Two hanging canisters need steadying at one end of a drone's frame, and must still fall freely. The same plate should serve both ends.

From the aircraft's centre, y points to the frame's end.
- Canister axes: x = ±150, y = 150. Bodies up to 260 mm across, fins to 350 mm on the diagonals, one fin with a fuse 60 mm wide.
- Hold each canister on its outer y side and on the side facing x = 0. Other guides do the rest, and start at |x| = 125.
- Frame clamps: M4 at x = ±170, y = 347.5 and 392.5.
- Camera: three M3 at 17 mm radius round (0, 328), at 0, 90 and 180 degrees. Its lead rises at (0, 312).
- Lance mount: M4 at x = ±24, ±52 and ±72, y = 335.

On a slope a canister leans with 45 N. 120 a year.

A flat plate does all of this, so it is laser-cut from 2.28 mm 7075 and anodised. It measures 400 × 277 mm.

Round each canister the cut has a 134 mm radius, which leaves 4 mm beside the largest body. Diagonal slots 92 mm wide let the fins through, and the fuse on whichever fin it sits.

A tongue on the centre line reaches in between the canisters to y = 125. The slots narrow it to 16 mm. A canister leaning at y = 150 bends it with 45 N × 0.142 m = 6.4 N m. Over a section modulus of 97 mm³ that is 66 MPa, well below 503.

Both sets of fitting holes are in every plate, so one part serves either end. A window in front of the camera's screws passes its lead. The outline's projecting corners are rounded to 3 mm, which spares canisters and hands.

The model, in CadQuery:

```python
"""Shelf."""

import math
import cadquery as cq

SHEET_13 = 2.28
CLEAR = {3: 3.4, 4: 4.5, 5: 5.5, 6: 6.6}  # ISO 273


def polar(radius, angle):
    return (radius * math.cos(math.radians(angle)), radius * math.sin(math.radians(angle)))


FRAME_Y = 370
RAIL_SADDLE_PITCH = 22.5
SHELF_T = SHEET_13
SHELF_HALF, SHELF_Y, SHELF_CLAMP_X, SHELF_WINDOW = 200, 402, 170, [(-12, 299), (12, 299), (44, 321), (-44, 321)]
GUIDE_TIP = 125  # shelves and side guides reach in between the canisters and steady each on all four sides
WAY_R, WAY_SQUARE, FIN_SLOT = 134, 284, 92  # for canisters up to 260 across and 350 over the fins; each slot passes a fin with the fuse on it
LANCE_Y = 335
LANCE_FOOT = 24
LANCE_FEET, LANCE_BOLTS = ([(s * x, LANCE_Y) for x in spread for s in (1, -1)] for spread in ([LANCE_FOOT], [52, 72]))
CAMERA_Y = 328
CAMERA_BOLT_R = 17
STATION = 150


def drop_way():
    """What a canister, its fins and its fuses sweep as they fall, with room round it."""
    way = cq.Workplane("XY").circle(WAY_R).extrude(SHELF_T)
    for a in (45, -45):
        slot = cq.Workplane("XY").rect(2 * WAY_SQUARE, FIN_SLOT).extrude(SHELF_T)
        way = way.union(slot.rotate((0, 0, 0), (0, 0, 1), a))
    square = cq.Workplane("XY").rect(WAY_SQUARE, WAY_SQUARE).extrude(SHELF_T).edges("|Z").fillet(20)
    return way.intersect(square).translate((STATION, STATION, 0))


def sharp(edge):
    """Whether an upright edge of the shelf points out of it; the others lie on the square round a way."""
    at = edge.Center()
    return abs(at.x) > STATION - WAY_SQUARE / 2 + 1 and abs(at.y - STATION - WAY_SQUARE / 2) > 1


SHELF_CLAMP_BOLTS = [(x, FRAME_Y + s * RAIL_SADDLE_PITCH) for x in (SHELF_CLAMP_X, -SHELF_CLAMP_X) for s in (1, -1)]
CAMERA_BOLTS = [(x, CAMERA_Y + y) for x, y in (polar(CAMERA_BOLT_R, a) for a in (0, 90, 180))]

way = drop_way()
window = cq.Workplane("XY").polyline(SHELF_WINDOW).close().extrude(SHELF_T).edges("|Z").fillet(3)

shelf = (
    cq.Workplane("XY")
    .moveTo(0, (GUIDE_TIP + SHELF_Y) / 2)
    .rect(2 * SHELF_HALF, SHELF_Y - GUIDE_TIP)
    .extrude(SHELF_T)
    .cut(way)
    .cut(way.mirror("YZ"))
    .edges("|Z")
    .filter(sharp)
    .fillet(3)
    .faces(">Z")
    .workplane(origin=(0, 0, 0))
    .pushPoints(SHELF_CLAMP_BOLTS + LANCE_FEET + LANCE_BOLTS)
    .hole(CLEAR[4])
    .faces(">Z")
    .workplane(origin=(0, 0, 0))
    .pushPoints(CAMERA_BOLTS)
    .hole(CLEAR[3])
    .cut(window)
)

result = shelf
```
